- The handle by which a user sets flow and temperature on a bath mixer.
- Datum: the turning axis of the hub it stands on; distances are measured outwards from it.
- Hub: 40 mm across. It has a 9.00 mm hole from its surface in to 14 mm, then an M6 thread further in. A 9 mm square stem fills the middle, out to 4.5 mm.
- Working torque: up to 1.2 N·m about the datum, for no more than 20 N at the lever's end.
- Abuse: 100 N sideways at the end, with no lasting bend.
- Touched by wet, soapy hands; polished like the rest of the tap.
- 10,000 a year.

For 1.2 N·m at 20 N the end must be at least 60 mm from the axis. I take 82.5 mm, which needs 14.5 N and leaves a comfortable 62.5 mm outside the hub.

A 100 N push then bends the lever with 6.25 N·m at the hub's surface. A 9 mm pin has a section modulus of 71 mm³ there, so 88 MPa, which drawn CW617N brass bar stands. An M6 stud could not: its relief groove is only 4.5 mm thick. So the shank itself goes 6 mm into the hub, turned to 8.97 mm for a close fit, and the stud only holds it in. The stud is 9 mm long and ends 0.5 mm short of the stem.

As the pin is plain, it is cut from bar of its own diameter and only the ends are turned. A 0.5 mm chamfer breaks the outer edge before chroming.

The model, in OpenSCAD:

```openscad
// Lever, with z outwards along it; z = 0 is the shank's inner end, 14 mm from the hub's turning axis.

$fn = 96;

TUBE_EDGE = 0.3;
BARREL_D = 40;
LEVER_D = 9;
LEVER_TIP = 82.5;
// Chamfers on edges and on thread ends
EDGE = 0.5;
LEAD = 0.7;
RELIEF_W = 2;
RELIEF_DEEP = 0.75;
// The lever's shank stands in a close seat, which takes its bending
LEVER_SEAT = 14;
LEVER_FIT = 8.97;
STUD_D = 6;
STUD_L = 9;

lever_r = LEVER_D / 2;
fit_r = LEVER_FIT / 2;
stud_r = STUD_D / 2;
step_z = BARREL_D / 2 - LEVER_SEAT;
top_z = LEVER_TIP - LEVER_SEAT;

// Points of an arc about c, from angle a to angle b
function arc(c, r, a, b, n = $fn / 4) =
    [for (i = [0:n]) let (t = a + (b - a) * i / n) c + r * [cos(t), sin(t)]];

rotate_extrude()
    polygon(concat(
        [
            [0, -STUD_L],
            [stud_r - LEAD, -STUD_L],
            [stud_r, -STUD_L + LEAD],
        ],
        // The relief groove of the male thread, up to its shoulder
        arc([stud_r, -RELIEF_W + RELIEF_DEEP], RELIEF_DEEP, 270, 180),
        arc([stud_r, -RELIEF_DEEP], RELIEF_DEEP, 180, 90),
        // The shank and the lever
        [
            [fit_r - TUBE_EDGE, 0],
            [fit_r, TUBE_EDGE],
            [fit_r, step_z],
            [lever_r, step_z],
            [lever_r, top_z - EDGE],
            [lever_r - EDGE, top_z],
            [0, top_z],
        ]
    ));
```
